A drone's battery slides into its bay from the rear, by hand and often in a hurry. We need something on each side wall that leads it in and keeps it centred without rattling.

The pack is 120 mm wide, with upright corners of 6 mm radius, and some packs come 2 mm wider. Measured from the pack's front end when home, the wall is flat to 56 mm back. At the height where your piece goes, about 32 mm above the pack's underside, the gap between wall and pack is 5.9 mm on each side. The wall is a thin moulding that leans 1°, and nothing may scratch the pack's sleeve. The pack weighs 3.5 kg; a strap and the floor hold it, so you only steady it sideways. We need 400 a year.

Packs vary by 2 mm, so a hard guide would either jam or rattle. Soft foam takes up the difference and can't hurt the sleeve. It also follows the wall's slight lean.

Each guide is a wedge 40 mm long and 10 mm high. Its front half is 8 mm thick. In a 5.9 mm gap that is a squeeze of 2.1 mm, or 26%, and a pack 2 mm wider brings it to 39%. With a guide on both walls, the pack settles in the middle.

The rear half is the lead-in: it thins from 8 to 1.5 mm over 20 mm. An entering pack therefore has 4.4 mm to spare on each side before it touches, and then meets a slope of 18°.

The wedge shape lies in the plane of the sheet, so a laser cuts it in one pass from 10 mm foam. The long flat back takes the adhesive. The piece is the same either way up, so left and right are one part.

The part in CadQuery (millimetres):

```python
"""Battery guide. x runs rearward from the guide's front end, which lies 12 mm behind the pack's front end; y runs from the wall toward the pack; z = 0 is at half height."""

import cadquery as cq

GUIDE = (40, 8, 10)
GUIDE_RAMP = 20


def make_battery_guide():
    long, wide, high = GUIDE
    return (
        cq.Workplane("XY")
        .workplane(offset=-high / 2)
        .polyline([(0, 0), (long, 0), (long, 1.5), (long - GUIDE_RAMP, wide), (0, wide)])
        .close()
        .extrude(high)
    )


result = make_battery_guide()
```
